The left arm of a toy robot is made as two halves that meet on an upright plane. This is the outer one, with the claw. Datum: the shoulder's axis on that plane; f is forward, u up, arm level.

- Match the inner half's edge. Upper arm: u −10.8 to 4.9 at f 4, and −13.4 to −1.8 at f 17; its rear end is at f −6, −1 to 1.8. Elbow: 8 mm across, −11.7 to −3.7, between f 17 and 20, with two round rings, 8.8 mm across, at f 18.15 and 19.45. Forearm: −13.6 to −2.1 at f 20, and −7.7 to −1.1 at f 37. Cuff: about −8 to 0, from f 36 to 43.
- The inner half has two pins, 1.8 mm across and 2 long, at f 18.8, u −7.7 and f 40, u −3.9.
- Its thumb stands at f 42.5 to 48.4; the claw must curl round toward it and reach no further than f 62.
- Loads: a 70 N sideways pull inside the claw at f 52, and a child's 20 N push.
- The black surface should look mechanical.
- 200,000 a year.

I mould this half in black ABS, drawn sideways off the joint plane. The ribbing, the elbow's rings and the fingers all come from the mould.

Upper arm and forearm are hollow with 1.8 mm walls, which avoids sink marks. The elbow stays solid, because it holds the first pin hole. Both holes are 1.9 mm across and 2.3 deep, so the pins locate the halves and glue holds them.

The claw belongs wholly to this half, so the glue line doesn't run through it. It is a hook that reaches to f 57. At its root it is 2.5 mm thick and 7 high. The 70 N pull acts 4.5 mm further on: 315 N mm over 7.3 mm³ is 43 MPa. That is about what ABS bears for a short time, so the pull has to be tested.

A plain elbow would be worse off. It is 8 mm across with both halves glued, and the same pull acts 34.7 mm from its rear end: 2,429 N mm over 50.3 mm³ is 48 MPa, which is too much. A thicker round would no longer match the inner half's edge, so a bar 5 mm high crosses the elbow's outer side instead, from f 16 to 21.6. Its face lies 5.2 mm from the joint plane. With it the elbow has 71 mm³, which brings the stress down to 34 MPa. The bar also makes the elbow up to 5.2 mm thick in this half, so its face may sink slightly.

The grooves on the upper arm are 0.6 mm wide and only 0.4 deep, to keep the wall sound.

CAD program (CadQuery, mm):

```python
"""Left arm outer. The origin is the brief's datum; x points outward from the joint plane, y backward (f = -y) and z up (u = z)."""

import math
import cadquery as cq

FAR = 120  # past every piece
DRAFT = 1
LINE_W = 0.6
ARM_WALL = 1.8
UPPER_ARM = [(-17.3, -13.4, -1.8, 4.5), (-11, -11.9, 2.2, 5.2), (-4, -10.8, 4.9, 5.4), (1, -8.4, 5.9, 5.1), (3.5, -6.2, 5.3, 4.4), (5.5, -3.2, 3.6, 2.9), (6.3, -1, 1.8, 1.3)]
FOREARM = [(-37, -7.7, -1.1, 3.1), (-35.5, -7.9, -1.1, 3.2), (-28.5, -10.8, -1.7, 4.1), (-20.3, -13.6, -2.1, 4.6)]
CUFF = [(-43.5, -7.6, -0.3, 3.6), (-41, -7.9, 0.1, 3.9), (-38, -8.2, 0, 3.9), (-35.7, -8.3, -0.4, 3.8)]
ELBOW_Y, ELBOW_Z, ELBOW_D = -18.8, -7.7, 8
ELBOW_BAR, ELBOW_BAR_X = (5.6, 5), 5.2  # length and height of the bar over the elbow, and its face from the joint plane
HAND_PLAN = [(0, -43), (3.4, -43), (5, -46.5), (5, -53), (3.2, -56), (-2.5, -57), (-2.5, -54.4), (1.4, -53.6), (2.5, -52), (2.5, -47.5), (0, -44.4)]
HAND_SIDE = [(-42, -7), (-47, -7.3), (-55.5, -5.8), (-57.2, -2.2), (-55, 1.4), (-49, 0), (-42, -1)]
ARM_RIBS, ARM_RIB_PITCH, ARM_RIB_SLANT = 7, 2.7, 18
ARM_PANEL = [(-14.6, -3.6), (-7.3, 1), (-0.5, 3.2), (3, 2.5), (4.1, -0.2), (1.6, -4.7), (-3, -8.2), (-8.2, -9.2), (-14.3, -9.6)]  # the line round the ribs
ARM_DOWELS, ARM_DOWEL_D = [(ELBOW_Y, ELBOW_Z), (-40, -3.9)], 1.8


def tan(degrees):
    return math.tan(math.radians(degrees))


def across(x, y=0, z=0):
    """The sketch plane at x, with y to the right and z up."""
    return cq.Workplane("YZ", origin=(x, y, z))


def blade(at, size, length, draft):
    """A rib or pocket that runs inward along x from at and widens by its draft; size: its start, along y and z."""
    wide = [side + 2 * length * tan(draft) for side in size]
    return across(*at).rect(*size).workplane(offset=-length).rect(*wide).loft(ruled=True)


def half_section(level, u0, u1, crown, base, tilt, n=2.4):
    """Half a rounded outline: from u0 to u1 on the line base, bulging to crown. n: 2 an ellipse, 3 fuller. It leans in from base for draft."""
    middle, half, high = (u0 + u1) / 2, (u1 - u0) / 2, crown - base
    lean = min(0.05 * high, 0.5 * half)
    turns = [k * math.pi / 400 for k in range(401)]
    rise = [math.sin(t) ** (2 / n) if 0 < k < 400 else 0 for k, t in enumerate(turns)]
    fine = [
        cq.Vector(
            base + high * r,
            level + tilt * high * r,
            middle + (half - lean * r) * math.copysign(abs(math.cos(t)) ** (2 / n), math.cos(t)),
        )
        for t, r in zip(turns, rise)
    ]
    run = [0]
    for a, b in zip(fine, fine[1:]):
        run.append(run[-1] + (b - a).Length)
    points = [fine[0]]
    for k in range(1, 12):
        s = run[-1] * k / 12
        i = sum(r <= s for r in run) - 1
        points.append(fine[i] + (fine[i + 1] - fine[i]) * ((s - run[i]) / (run[i + 1] - run[i])))
    points.append(fine[-1])
    ways = [cq.Vector(way * high, way * tilt * high, -lean).normalized() * (run[-1] / 12) for way in (1, -1)]
    return cq.Wire.assembleEdges([
        cq.Edge.makeSpline(points, ways, parameters=list(range(13)), scale=False),
        cq.Edge.makeLine(fine[-1], fine[0]),
    ])


def even(rows, count):
    """Rows at even steps, on curves that pass through the given ones and never overshoot them."""
    steps = [math.hypot(b[0] - a[0], max(abs(v - u) for u, v in zip(a[1:], b[1:]))) for a, b in zip(rows, rows[1:])]
    rates = [[(v - u) / h for u, v in zip(a, b)] for a, b, h in zip(rows, rows[1:], steps)]
    slopes = [rates[0], *([2 * p * q / (p + q) if p * q > 0 else 0 for p, q in zip(a, b)] for a, b in zip(rates, rates[1:])), rates[-1]]
    out = []
    for i in range(count):
        s, k = i * sum(steps) / (count - 1), 0
        while k < len(steps) - 1 and s > steps[k]:
            s, k = s - steps[k], k + 1
        t, h = s / steps[k], steps[k]
        out.append([(1 + 2 * t) * (1 - t) ** 2 * a + t * (1 - t) ** 2 * h * p + t * t * (3 - 2 * t) * b + t * t * (t - 1) * h * q
                    for a, b, p, q in zip(rows[k], rows[k + 1], slopes[k], slopes[k + 1])])
    return out


def limb(rows, wall=0, count=14):
    """A smooth half shell's body through rows (y, low, high, half), or with wall the room in it."""
    inner = []
    for k, (y, low, high, half) in enumerate(rows):
        a, b = rows[max(k - 1, 0)], rows[min(k + 1, len(rows) - 1)]
        step = [wall * math.hypot(1, (b[i] - a[i]) / (b[0] - a[0])) for i in (1, 2, 3)]
        inner.append((y, low + step[0], high - step[1], half - step[2]))
    base = -(0.2 + wall / 4)
    tilts = [tan(2) * (max(0, 1 - 4 * k / count) - max(0, 1 - 4 * (count - 1 - k) / count)) for k in range(count)]
    sections = [half_section(*row, base, tilt) for row, tilt in zip(even(inner, count), tilts)]
    return cq.Workplane(obj=cq.Solid.makeLoft(sections))


def arm_half():
    half = limb(UPPER_ARM).union(
        cq.Workplane(obj=cq.Solid.makeCylinder(ELBOW_D / 2, 4, cq.Vector(0, ELBOW_Y - 2, ELBOW_Z), cq.Vector(0, 1, 0)))
    )
    half = half.union(limb(FOREARM)).union(limb(CUFF))
    for k in (1, -1):
        ring = cq.Solid.makeTorus(ELBOW_D / 2 - 0.1, 0.5, cq.Vector(0, ELBOW_Y + k * 0.65, ELBOW_Z), cq.Vector(0, 1, 0))
        half = half.union(cq.Workplane(obj=ring))
    # The hollows of upper arm and forearm.
    for rows, y, length in ((UPPER_ARM[:6], -7, 17.4), (FOREARM[1:], -27.8, 11.6)):
        half = half.cut(limb(rows, ARM_WALL).intersect(blade((6, y, 0), (length, FAR), 8, 2)))
    return half.cut(cq.Workplane("XY").box(FAR, 2 * FAR, 2 * FAR).translate((-FAR / 2, 0, 0)))


rim = cq.Edge.makeSpline([cq.Vector(y, z, 0) for y, z in ARM_PANEL], periodic=True)
field = [rim.positionAt(k / 24) + rim.tangentAt(k / 24).cross(cq.Vector(0, 0, 1)) * LINE_W for k in range(24)]
ribs = across(1).placeSketch(
    cq.Sketch()
    .push([(-13 + k * ARM_RIB_PITCH, -4) for k in range(ARM_RIBS)])
    .rect(LINE_W, 30, angle=ARM_RIB_SLANT)
).extrude(8)
lands = across(1).spline(field, periodic=True, makeWire=True).extrude(8).cut(ribs)
grooves = (
    across(1)
    .spline(ARM_PANEL, periodic=True, makeWire=True)
    .extrude(8)
    .cut(lands)
    .cut(limb(UPPER_ARM).translate((-0.4, 0, 0)))
)

hand = (
    cq.Workplane("XY", origin=(0, 0, -10))
    .polyline(HAND_PLAN)
    .close()
    .extrude(15)
    .intersect(across(-3).polyline(HAND_SIDE[::-1]).close().extrude(9, taper=DRAFT))
    # fingers and knuckles
    .cut(across(4.7).pushPoints([(-53, -3.9), (-53, -1.5)]).rect(8, 0.5).extrude(1.3))
    .cut(across(4.6).center(-52, 0).rect(0.6, 2 * FAR).extrude(1.4))
)

arm = (
    arm_half()
    .union(hand)
    .cut(grooves)
    # stiffens the elbow against a sideways pull; ends short of the hollows
    .union(blade((ELBOW_BAR_X, ELBOW_Y, ELBOW_Z), ELBOW_BAR, 2.5, DRAFT))
    .cut(across(-1).pushPoints(ARM_DOWELS).circle((ARM_DOWEL_D + 0.1) / 2).extrude(3.3))
)

result = arm
```
